Body of a CCS Combo 1 inlet, outdoors, -30 to +50 °C, 1,000 V. Datum: AC axis, flange front; y up, z outward; mm.

- J1772 face at z 35, groove 35 deep; configuration EE poles at (±13.5, -41.3).
- M6 bolts: x ±36.5; y 30, -23, -66.5. Room 110 x 155.
- Latch pull: 750 N at y 27.5, z 22.
- Cover pins and catch bar, 2.5, at z 31: upright at x ±31.5 (bar on the right), level at y -70. Knuckles 19.2 wide, radius 3.4; stops at 98° (left), 103° (below). Sprung 4 mm ball under the left.
- Gasket face z -10. Contact seats: DC 11.4, AC 5.6, earth 4.6, pilots 3.6.
- Rear pieces stop 2.4 behind it, by 6.8 sockets 2 deep: (0, 18.7), (±13, -13.4), (±22.5, -19.8), (±22.5, -62.8). Nine 2.9 tapping screws hold them and the lock's bracket.
- Lock pin, 5, through y 42.1, z 3, 6° downward; bracket at (±19, 34), z -14.
- Bores and grooves drain separately to y -62.
- V-0. 20,000 yearly.

Two standard faces, the contact seats, the hinges and the drains have to keep their places on one flange. Injection moulding forms them together at 20,000 a year, and PA6-GF30 V0 insulates and meets the flame rating.

- **Catch:** the latch pulls about 2.3 mm above the ramp's root: 750 × 2.3 / (11.4 × 9.5² / 6) = 10 MPa. A window behind the ramp lets the rear core form its latching face without a slide.
- **DC face:** the poles and their pitch are the standard's, but the bores, boss and groove are not yet gauged against IEC 62196-3, so a connector may jam. Check them against its configuration EE, and correct them before the mould is cut.
- **Cover stops:** tower walls 3.8 mm outside the hinge lines end at z = 27.0 and 26.6, where the covers' arms land at 98° and 103°.
- **Gasket gap:** seven posts stand 4.4 mm behind the gasket face. With 2 mm in the sockets, 2.4 mm is left.
- **Drains:** each contact bore has its own hole into a channel under the gasket. The grooves drain through the DC groove's floor and meet that channel only in the sump, so their water has no short way to the contacts.
- **Moulding:** most faces are drafted, thick bosses are cored, and side pins form the 2.7 mm hinge holes.

CAD program (FreeCAD, mm):

```python
"""Housing."""

import FreeCAD as App
import Part
from FreeCAD import Vector
from math import acos, asin, cos, degrees, radians, sin, tan

DRAFT, DEEP_DRAFT, WALL, PLAY = 0.5, 0.7, 2, 0.2
FLANGE_W, FLANGE_H, FLANGE_T, FLANGE_R, FLANGE_Y = 96.5, 120, 4, 12, -19
BOLT_HOLE, BOLT_X, BOLT_YS = 7, 36.5, (30, -23, -66.5)  # six M6 bolts of the vehicle, on washers, 3 Nm at most
HOOD_R, HOOD_HALF, HOOD_SLOPE, HOOD_CORNER, LOBE_MARGIN = 49.3, 31, 20, 3.5, 11.7
FACE = 35  # mating face above the flange: depth of the SAE J1772 groove
AC_SHROUD, AC_GROOVE, AC_BOSS, KEYWAY, WAIST = 50, 44.5, 33.8, 9.4, 29
POWER_AT, SIGNAL_AT, EARTH_AT = [(-7.85, 6.8), (7.85, 6.8)], [(-10.65, -5.6), (10.65, -5.6)], (0, -10.6)
POWER_BORE, SIGNAL_BORE, EARTH_BORE = 10.75, 7.45, 9.85
CATCH_W, CATCH_TOP, CATCH_BACK, CHEEK_TOP, CHEEK_T, PIP_Y = 11.4, 29.5, 22, 31.5, 1.8, 31.3
LOCK_Y = 42.1
LOCK_D = 5
LOCK_REST = 3
LOCK_TILT = 6
DC_Y = -41.3
DC_PITCH = 27
DC_BORE = 19.4
DC_AT = [(-DC_PITCH / 2, DC_Y), (DC_PITCH / 2, DC_Y)]
DC_SHROUD, DC_GROOVE, DC_BOSS = 39, 34.2, 25.2
DC_FLOOR = -6
HINGE_Z, HINGE_X, HINGE_Y, HINGE_R = 31, 31.5, -70, 3.4
TOWER_W, TOWER_OUT, LUG_GAP, HINGE_D, HINGE_L = 29, 3.8, 19.6, 2.5, 33
AC_OPEN, DC_OPEN = 98, 103
DECK = DC_FLOOR - FLANGE_T  # the housing's face under the gasket
GASKET_GAP = 2.4
LAND = 2.5
PLATE_T = 3
DC_TAIL = dict(floor=FLANGE_T, ring=9, cord=1.5, shoulder=12.6, collar=19, collar_t=5, barrel=15, length=24, bore=11.5, depth=18, lead=13.3, seat=17.5, seat_l=9)
AC_TAIL = dict(floor=-DECK, ring=4, cord=1, shoulder=7, collar=9, collar_t=2, barrel=5.4, length=13, bore=3.5, depth=9, lead=5.5, seat=8, seat_l=6)
EARTH_TAIL = dict(floor=-DECK, ring=3, cord=1, shoulder=6, collar=12.6, collar_t=2, barrel=9, length=15, bore=7, depth=12, lead=8.9, seat=11.4, seat_l=6)
SIGNAL_TAIL = dict(floor=-DECK, ring=2, cord=1, shoulder=4.6, collar=5.6, collar_t=2, barrel=2.6, length=13, bore=1.4, depth=4, lead=1.7, seat=4.2, seat_l=6)
AC_CONTACTS = [(POWER_AT, AC_TAIL), ([EARTH_AT], EARTH_TAIL), (SIGNAL_AT, SIGNAL_TAIL)]
AC_BORES = [(POWER_AT, POWER_BORE), ([EARTH_AT], EARTH_BORE), (SIGNAL_AT, SIGNAL_BORE)]
SQUEEZE = 0.2
LEAD_IN = 0.4
DRAIN_W, DRAIN_H, DRAINS = 2, 3, [(7.85, 0.8, 0), (8.45, -9.4, -30), (0, -15.5, 0), (DC_PITCH / 2, DC_Y - 10, 0)]
AC_CHANNEL = [POWER_AT[1], SIGNAL_AT[1], (10.2, -9.6), (7.6, -12.4), (7.6, -19), (1.5, -21)]
CHANNEL_W, CHANNEL_DEPTH, SUMP_Y, SUMP_W, SUMP_L = 3, 2, -60.5, 10, 13
BOSS_CORES = [(0, 0, 7, 32), (0, 11.9, 3.8, 32), (-13.8, 0.4, 3.4, 20), (13.8, 0.4, 3.4, 20)]  # x, y, diameter, height
SCREW_PILOT = 2.4
SCREW_BOSS = 6.6
SPIGOT, EAR_D = 2, 10  # each post enters the piece that it carries
REAR_D = 47
CAP_SCREWS = [(0, 18.7), (-13, -13.4), (13, -13.4)]
SLEEVE_EAR = (9, 21.5)
BRACKET_Z, BRACKET_SCREWS = 10, [(-19, 34), (19, 34)]  # from the flange's back
SLEEVE_SCREWS = [(sx * (DC_PITCH / 2 + SLEEVE_EAR[0]), DC_Y + sy * SLEEVE_EAR[1]) for sx in (-1, 1) for sy in (-1, 1)]
POSTS = [(CAP_SCREWS + SLEEVE_SCREWS, DECK - GASKET_GAP - SPIGOT), (BRACKET_SCREWS, -FLANGE_T - BRACKET_Z)]


def arc(x, y, r, start, end):
    """Three points of an arc about (x, y), from its angles."""
    return [(x + r * cos(radians(a)), y + r * sin(radians(a))) for a in (start, (start + end) / 2, end)]


def outline(*parts):
    """A closed wire through points and arcs, joined by straight lines."""
    runs = [[Vector(*p) for p in (part if isinstance(part, list) else [part])] for part in parts]
    edges = []
    for run, following in zip(runs, runs[1:] + runs[:1]):
        if len(run) == 3:
            edges.append(Part.Arc(*run).toShape())
        if not run[-1].isEqual(following[0], 1e-6):
            edges.append(Part.LineSegment(run[-1], following[0]).toShape())
    return Part.Wire(edges)


def rectangle(width, height, x=0, y=0):
    """A rectangle centred on (x, y)."""
    return outline(*[(x + sx * width / 2, y + sy * height / 2) for sx, sy in ((-1, -1), (1, -1), (1, 1), (-1, 1))])


def offset(wire, amount):
    """The outline moved outward by amount, with sharp corners."""
    return wire.makeOffset2D(amount, 2).Wires[0]


def prism(wire, start, end, taper=0):
    """A solid with the outline at z = start, narrowing toward z = end."""
    near = wire.translated(Vector(0, 0, start))
    if taper == 0:
        return Part.Face(near).extrude(Vector(0, 0, end - start))
    far = offset(wire, -abs(end - start) * tan(radians(taper)))
    return Part.makeLoft([near, far.translated(Vector(0, 0, end))], True, True)


def drafted_block(width, depth, x, y, neutral):
    """A block on z = 0 with drafted sides, width by depth at z = neutral."""
    grow = 2 * neutral * tan(radians(DRAFT))
    return prism(rectangle(width + grow, depth + grow, x, y), 0, FACE, DRAFT)


def rod(d, start, end, taper=DRAFT, at=(0, 0)):
    """A round boss or cored hole: d across at z = start, narrowing toward z = end."""
    length = abs(end - start)
    radii = [d / 2, d / 2 - length * tan(radians(taper))]
    low, high = radii if end > start else radii[::-1]
    return Part.makeCone(low, high, length, Vector(at[0], at[1], min(start, end)))


def mirrored(half):
    """A closed outline from its right half."""
    return [(-x, y) for x, y in half] + half[::-1]


def seat_bore(tail):
    return tail["ring"] + 2 * tail["cord"] * (1 - SQUEEZE)


def stop_height(opening):
    """Height of the tower wall on which a cover's arm rests at that opening."""
    return HINGE_Z - (HINGE_R - TOWER_OUT * cos(radians(opening))) / sin(radians(opening))


def hood_outline(grow, foot, side=None):
    """The hood's outline above y = foot, cut off at x = -side and x = side."""
    slope = radians(HOOD_SLOPE)
    half = HOOD_HALF + grow / cos(slope)
    if side is None:
        legs = [(half - foot * tan(slope), foot)]
    else:
        legs = [(side, foot), (side, (half - side) / tan(slope))]
    reach = HOOD_R - HOOD_CORNER  # from the origin to the corners' centres
    turn = HOOD_SLOPE + degrees(acos((HOOD_HALF * cos(slope) - HOOD_CORNER) / reach))
    x, y = reach * cos(radians(turn)), reach * sin(radians(turn))
    return outline(
        *legs,
        arc(x, y, HOOD_CORNER + grow, HOOD_SLOPE, turn),
        arc(0, 0, HOOD_R + grow, turn, 180 - turn),
        arc(-x, y, HOOD_CORNER + grow, 180 - turn, 180 - HOOD_SLOPE),
        *[(-x, y) for x, y in legs[::-1]],
    )


def tower(reach, opening):
    """Walls and two lugs for a pin along y at x = 0; the walls run toward -x into a shroud."""
    top = stop_height(opening)
    walls = prism(rectangle(reach + TOWER_OUT, TOWER_W, (TOWER_OUT - reach) / 2), top, 0, -DRAFT)
    hollow = prism(rectangle(2 * reach, TOWER_W - 2 * WALL, TOWER_OUT - WALL - reach), top, 0, DRAFT)
    profile = outline((-TOWER_OUT, 0), (TOWER_OUT, 0), arc(0, HINGE_Z, HINGE_R, 0, 180))
    profile.rotate(Vector(0, 0, 0), Vector(1, 0, 0), 90)
    lug = Part.Face(profile).extrude(Vector(0, TOWER_W, 0))
    lug = lug.common(drafted_block(4 * TOWER_OUT, (TOWER_W - LUG_GAP) / 2, 0, (TOWER_W + LUG_GAP) / 4, top))
    boss = rod(2 * HINGE_R, top, 0, -DRAFT)  # hollow boss under the pin
    piece = walls.cut(hollow).multiFuse([lug, lug.mirror(Vector(0, 0, 0), Vector(0, 1, 0)), boss])
    pin = Part.makeCylinder(HINGE_D / 2 + PLAY / 2, HINGE_L, Vector(0, -HINGE_L / 2, HINGE_Z), Vector(0, 1, 0))
    return piece.cut([rod(4.6, top, 0), pin]).removeSplitter()


def latch_catch():
    """The ramp that the connector's latch drops behind, between two cheeks."""
    foot = AC_GROOVE / 2

    def plate(points, start, end):
        corners = [Vector(start, y, z) for y, z in points]
        return Part.Face(Part.makePolygon(corners + corners[:1])).extrude(Vector(end - start, 0, 0))

    cheek = plate(
        [(foot, 0), (CHEEK_TOP + 0.4, 0), (CHEEK_TOP, FACE - 10), (foot + 1.5, FACE - 0.5), (foot, FACE - 0.5)],
        CATCH_W / 2 - 1,
        CATCH_W / 2 + CHEEK_T + 1,
    )
    cheek = cheek.makeFillet(5, [e for e in cheek.Edges if abs(e.CenterOfMass.y - CHEEK_TOP) < 0.01])
    cheek = cheek.common(drafted_block(CHEEK_T, 40, (CATCH_W + CHEEK_T) / 2, CHEEK_TOP, CATCH_BACK))
    ramp = plate(
        [(foot, CATCH_BACK), (CATCH_TOP, CATCH_BACK), (CATCH_TOP - 0.1, FACE - 9.5), (foot + 1.5, FACE - 1.5), (foot, FACE - 1.5)],
        -CATCH_W / 2 - 0.5,
        CATCH_W / 2 + 0.5,
    )
    return ramp.multiFuse([cheek, cheek.mirror(Vector(0, 0, 0), Vector(1, 0, 0))]).removeSplitter()


def dc_oval(width):
    return outline(arc(DC_PITCH / 2, DC_Y, width / 2, -90, 90), arc(-DC_PITCH / 2, DC_Y, width / 2, 90, 270))


def dc_pocket():
    """Outline of the pocket between the DC bores, on the +y side of the web."""
    r, corner = DC_BOSS / 2 - 0.4, 1.2
    corners = []
    for y in (3.6 / 2 + corner, (DC_BOSS - 3) / 2 - corner):
        angle = asin(y / (r + corner))
        corners.append((DC_PITCH / 2 - (r + corner) * cos(angle), DC_Y + y, degrees(angle)))
    (x1, y1, a1), (x2, y2, a2) = corners
    return outline(
        arc(x1, y1, corner, -90, -a1),
        arc(DC_PITCH / 2, DC_Y, r, 180 - a1, 180 - a2),
        arc(x2, y2, corner, -a2, 90),
        arc(-x2, y2, corner, 90, 180 + a2),
        arc(-DC_PITCH / 2, DC_Y, r, a2, a1),
        arc(-x1, y1, corner, 180 + a1, 270),
    )


def sump_outline(grow=0):
    half, r = (SUMP_L - SUMP_W) / 2, SUMP_W / 2 + grow
    return outline(arc(0, SUMP_Y + half, r, 0, 180), arc(0, SUMP_Y - half, r, 180, 360))


def ac_deck():
    """Rim, channel wall, screw lands and a tube for each AC contact, all ending under the gasket"""
    back = -FLANGE_T
    rim = rod(REAR_D, DECK, back, -DRAFT).cut(rod(REAR_D - 2 * LAND, DECK, back))
    wall = offset(outline(*mirrored([*AC_CHANNEL[:2], CAP_SCREWS[2], *AC_CHANNEL[-2:]])), WALL)
    lands = [rod(EAR_D - 0.8, DECK, back, -DRAFT, at) for at in CAP_SCREWS]
    deck = rim.multiFuse([prism(wall, DECK, back, -DRAFT), *lands])
    deck = deck.cut(prism(outline(*mirrored(AC_CHANNEL)), DECK, back, DRAFT))
    tubes = [rod(bore, DECK, back, -DRAFT, at) for places, bore in AC_BORES for at in places]
    return deck.multiFuse(tubes).removeSplitter()


def rear_coring():
    """The housing's hollows that open to the back: catch window, drains, boss cores, pin seats and screw holes"""
    back = -FLANGE_T
    window = prism(rectangle(CATCH_W, 8, 0, CATCH_TOP - 4), CATCH_BACK, back, -DRAFT)
    cores = [window.cut(rod(AC_SHROUD, CATCH_BACK + 1, back))]
    for x, y, slant in DRAINS:
        height = DRAIN_H + (FLANGE_T if y < DC_Y else -DECK)
        drain = prism(rectangle(DRAIN_W, DRAIN_W), DECK, DECK + height, DRAFT)
        for at, turn in {(x, slant), (-x, -slant)}:
            cores.append(drain.rotated(Vector(0, 0, 0), Vector(0, 0, 1), turn).translated(Vector(at, y, 0)))
    # the channel passes round the DC seats and enters the sump well above its floor
    top = DECK + CHANNEL_DEPTH
    islands = [Part.makeCylinder(REAR_D / 2 + LAND, CHANNEL_DEPTH, Vector(0, 0, DECK))]
    islands += [Part.makeCylinder(DC_BORE / 2, CHANNEL_DEPTH, Vector(x, y, DECK)) for x, y in DC_AT]
    islands.append(prism(sump_outline(LAND), DECK, top))
    cores.append(prism(dc_oval(DC_SHROUD - 2 * LAND), DECK, top).cut(islands))
    cores.append(prism(rectangle(CHANNEL_W, 3 * LAND, 0, -REAR_D / 2), DECK, top))
    cores.append(prism(rectangle(2 * SUMP_W, DRAIN_W, 0, DC_Y - DC_SHROUD / 2 + LAND + DRAIN_W / 2), DECK, top))
    cores.append(prism(sump_outline(), DECK, top))
    # the grooves drain through the floor at their lowest point
    cores.append(prism(sump_outline(-1), DECK, DC_FLOOR).common(prism(dc_oval(DC_GROOVE - 0.8), DECK, DC_FLOOR)))
    for x, y, diameter, height in BOSS_CORES:
        cores.append(rod(diameter, back, height, at=(x, y)))
    for places, top in POSTS:
        cores += [rod(SCREW_PILOT, top, top + 11.5, at=at) for at in places]
    for places, tail in [*AC_CONTACTS, (DC_AT, DC_TAIL)]:
        for x, y in places:
            base = Vector(x, y, DECK)
            cores.append(Part.makeCylinder(seat_bore(tail) / 2, tail["floor"], base))
            cores.append(Part.makeCone((seat_bore(tail) + LEAD_IN) / 2, seat_bore(tail) / 2, LEAD_IN, base))
    # the front edge of this hole backs the lock pin
    cores.append(rod(LOCK_D + 2 * PLAY, 0, back, -LOCK_TILT - 1, (0, LOCK_Y + LOCK_REST * tan(radians(LOCK_TILT)))))
    return cores


back, hood_top = -FLANGE_T, stop_height(AC_OPEN)

# Flange with its lobe
corner_x, low, high = FLANGE_W / 2 - FLANGE_R, FLANGE_Y - FLANGE_H / 2 + FLANGE_R, FLANGE_Y + FLANGE_H / 2 - FLANGE_R
flange = outline(
    arc(corner_x, low, FLANGE_R, -90, 0),
    arc(corner_x, high, FLANGE_R, 0, 90),
    arc(-corner_x, high, FLANGE_R, 90, 180),
    arc(-corner_x, low, FLANGE_R, 180, 270),
)
housing = prism(flange, back, 0, 1).fuse(prism(hood_outline(LOBE_MARGIN, 0), back, 0, 1)).removeSplitter()
housing = housing.makeFillet(0.6, [e for e in housing.Edges if e.CenterOfMass.z > -0.1])

# Hood over the connector's latch
housing = housing.multiFuse([
    prism(hood_outline(0, TOWER_W / 2 - 0.5, AC_SHROUD / 2), hood_top, 0, -1.5),
    prism(dc_oval(DC_SHROUD), FACE, 0, -1),
]).removeSplitter()
floor = [f for f in housing.Faces if f.BoundBox.ZMin > -0.1 and f.BoundBox.ZMax < 0.1][0]
roots = [e for w in floor.Wires if not w.isSame(floor.OuterWire) for e in w.Edges]
housing = housing.makeFillet(1.8, [e for e in roots if e.CenterOfMass.y > TOWER_W / 2 or e.CenterOfMass.y < 0])
housing = housing.cut(prism(hood_outline(-WALL, 0, AC_SHROUD / 2 - WALL), hood_top, 0, DRAFT))
pip = rod(2.4, 0, 2.5, 10, (0, PIP_Y))  # pip on the hood's floor

# Hinge towers, AC shroud and catch
ac_tower = tower(HINGE_X - AC_BOSS / 2, AC_OPEN).translated(Vector(HINGE_X, 0, 0))
dc_tower = tower(DC_Y - DC_GROOVE / 2 - HINGE_Y - 0.5, DC_OPEN)
dc_tower = dc_tower.rotated(Vector(0, 0, 0), Vector(0, 0, 1), -90).translated(Vector(0, HINGE_Y, 0))
housing = housing.multiFuse([
    pip,
    ac_tower,
    ac_tower.rotated(Vector(0, 0, 0), Vector(0, 0, 1), 180),
    dc_tower,
    rod(AC_SHROUD, FACE, 0, -DEEP_DRAFT),
    prism(rectangle(WAIST, 6, 0, DC_Y / 2), FACE, 0, -3),  # waist between the shrouds
    latch_catch(),
]).removeSplitter()

# Grooves, keyway and contact bosses
housing = housing.cut(rod(AC_GROOVE, 0, FACE, -1.3))
housing = housing.fuse(prism(dc_oval(DC_SHROUD), DECK, back, -1))  # pedestal for the cable sleeves and the spout
housing = housing.fuse(prism(sump_outline(LAND), DECK, back, -1)).removeSplitter()
housing = housing.cut(rod(6, DECK, back, 1, (0, SUMP_Y - 3)))
housing = housing.cut(prism(dc_oval(DC_GROOVE), FACE, DC_FLOOR, DEEP_DRAFT))
housing = housing.cut(prism(rectangle(KEYWAY, 8, 0, -AC_GROOVE / 2), FACE, 0, DRAFT))
housing = housing.fuse(rod(AC_BOSS, FACE, 0, -DEEP_DRAFT))
housing = housing.fuse(prism(dc_oval(DC_BOSS), FACE, DC_FLOOR, -DEEP_DRAFT)).removeSplitter()
pocket = prism(dc_pocket(), FACE, DC_FLOOR, DEEP_DRAFT)
housing = housing.cut([pocket, pocket.mirror(Vector(0, DC_Y, 0), Vector(0, 1, 0))])
housing = housing.cut([rod(DC_BORE, FACE, DC_FLOOR, at=at) for at in DC_AT])
housing = housing.cut([rod(bore, 0, FACE, -DRAFT, at) for places, bore in AC_BORES for at in places])
rims = sorted([f for f in housing.Faces if f.BoundBox.ZMin > FACE - 0.1], key=lambda f: f.CenterOfMass.y)
housing = housing.makeFillet(0.3, [e for f in rims[:-1] for e in f.Edges])  # shrouds and DC boss

# Seats and screw posts at the back
posts = [rod(SCREW_BOSS, top, back, -DRAFT, at) for places, top in POSTS for at in places]
ribs = [  # ribs tie the sleeve's posts to the pedestal
    prism(rectangle(PLATE_T, 4, 0.94 * x, DC_Y + 0.85 * (y - DC_Y)), DECK + 1, back, -DRAFT) for x, y in SLEEVE_SCREWS
]
housing = housing.multiFuse([ac_deck(), *posts, *ribs]).removeSplitter()
housing = housing.cut(rear_coring())

# Bolt holes
housing = housing.cut([rod(BOLT_HOLE, back, 0, -1, (x, y)) for x in (-BOLT_X, BOLT_X) for y in BOLT_YS])

result = housing.removeSplitter()
Part.show(result)
```
